- Houses the LED board of an underwater headlamp at the vehicle's bow. Datum: the lamp's face; depths run aft from it, heights from the mid-plane of the frame plate.
- In front: a lens 3 mm thick, laid on after the inside is cast full of resin.
- Board: 35.4 × 39.4 × 1.6 mm, its corners rounded to a radius of 3 mm, with parts 3 mm high on its front; at least 1 mm of resin over them.
- Lead: an M8 × 1 cable gland with 5 mm of thread enters from behind, 10 mm to one side and 14 mm up.
- Frame plate: 2 mm thick, cut out 43 mm wide to a depth of 15.5 mm. Behind that, two M3 screws come up through it, 8 mm to each side, 22 mm deep.
- The bow floats too high: 100 g or more of weight in water is wanted from each lamp.
- 2 MPa, fresh and sea water; 5 W of heat. 80 a year.

Ballast is wanted at the very place where the lamp sits, so the body itself provides it. In stainless 316 its 17.4 cm³ weigh 139 g, or 122 g in water. Aluminium would give about 30 g in water and need a separate weight.

It is a block of 42 × 46 × 12 mm, which passes the frame's cut-out with 0.5 mm at each side. The pocket is 36 × 40 mm and 6 mm deep: 1.6 for the board, 3 for its parts and 1.4 of resin over them. Resin fills all of it, so the water's pressure finds no hollow to crush and 3 mm walls are ample.

Behind the pocket 6 mm of metal remain, enough for the gland's 5 mm of thread. A tab 6 mm thick and 14 mm long runs aft on top of the frame plate and is tapped for the two screws.

The pocket is reached from the front, the back and the tab from behind, and the screw holes from below, so it is milled in three set-ups. The pocket's corners have a radius of 3 mm for the cutter.

The model, in CadQuery:

```python
"""Lamp body. z runs aft from the lamp's face, y up from the mid-plane of the frame plate."""

import cadquery as cq

PLATE = 2  # the frame plate's thickness
RIM = PLATE / 2
LENS, LAMP_SIZE, LAMP_CORNER, LAMP_WALL, LAMP_POCKET = 3, (42, 46, 12), 6, 3, 6
LAMP_TAB = (30, 6, 14)
LAMP_SCREWS = [(-8, 22), (8, 22)]
LAMP_LEAD_AT = (-10, 14)
GLAND_D = 8


def lamp_pocket(play=0):
    return LAMP_SIZE[0] - 2 * (LAMP_WALL + play), LAMP_SIZE[1] - 2 * (LAMP_WALL + play), LAMP_CORNER - LAMP_WALL


width, height, depth = LAMP_SIZE
pocket_width, pocket_height, pocket_corner = lamp_pocket()

pocket = (
    cq.Workplane("XY", origin=(0, 0, LENS))
    .box(pocket_width, pocket_height, LAMP_POCKET, centered=(True, True, False))
    .edges("|Z")
    .fillet(pocket_corner)
)
tab = cq.Workplane("XY", origin=(0, RIM, LENS + depth)).box(width, *LAMP_TAB[1:], centered=(True, False, False))

body = (
    cq.Workplane("XY", origin=(0, 0, LENS))
    .box(width, height, depth, centered=(True, True, False))
    .edges("|Z")
    .fillet(LAMP_CORNER)
    .cut(pocket)
    .union(tab)
    .copyWorkplane(cq.Workplane("XZ", origin=(0, RIM, 0)))
    .pushPoints(LAMP_SCREWS)
    .hole(3, LAMP_TAB[1])
    .copyWorkplane(cq.Workplane("XY", origin=(0, 0, LENS + depth)))
    .pushPoints([LAMP_LEAD_AT])
    .hole(GLAND_D, depth - LAMP_POCKET)
)

result = body
```
